- Outer bearing for each driven wheel axle of a small toy; 100,000 a year.
- Axle: smooth steel, 2.5 mm, 117 rpm in either direction.
- Case: ABS, with a seat 4.4 mm across and 3 mm deep from its end face.
- Wheel: its hub, 5.4 mm across, turns 1.1 mm outside that end face. The bush must not creep out, and the hub must not rub on the case.
- Load: 0.9 N at the tread, which overhangs, so about 1.6 N here.
- Some grease from assembly; household dust.

ABS wears against a turning steel axle, so the bearing becomes a separate acetal piece. Pressure is tiny, about 1.6 N over 2.5 × 4 mm, or 0.16 MPa, and sliding speed is 15 mm/s.

The body is 4.44 mm across, a light press of 0.04 in the seat, with a tapered tip to start it. A tighter press would strain the ABS and close the bore. The bore is 2.6 mm, which leaves 0.1 for the axle.

A flange 1 mm thick and 6.8 across fills the gap to the hub, less 0.1 mm of play. It does two jobs: the hub rubs on acetal, and the hub also keeps the bush from walking out. The flange is the natural parting line for a simple mould.

The part in CadQuery (millimetres):

```python
"""Axle bush."""

import cadquery as cq

PLAY = 0.1  # round a running pin, and between faces that rub
LIGHT_GRIP = 0.02
LEAD_IN = 0.3
AXLE_D = 2.5
AXLE_BUSH_D, AXLE_BUSH_L, AXLE_FLANGE_T = 4.4, 3, 1


def make_axle_bush():
    """Its flange lies between the drive case and the wheel's hub, which keeps it in.

    z = 0 is the flange's outer face, toward the hub, and z runs into the case, whose end face lies at z = 1.
    """
    r = (AXLE_BUSH_D + 2 * LIGHT_GRIP) / 2
    bore_r = (AXLE_D + PLAY) / 2
    length = AXLE_FLANGE_T + AXLE_BUSH_L
    return (
        cq.Workplane("XZ")
        .polyline([
            (bore_r + LEAD_IN, 0),
            (r + 1.2, 0),
            (r + 1.2, AXLE_FLANGE_T),
            (r, AXLE_FLANGE_T),
            (r, length - 0.4),
            (r - 0.15, length),
            (bore_r, length),
            (bore_r, LEAD_IN),
        ])
        .close()
        .revolve(360, (0, 0, 0), (0, 1, 0))
    )


result = make_axle_bush()
```
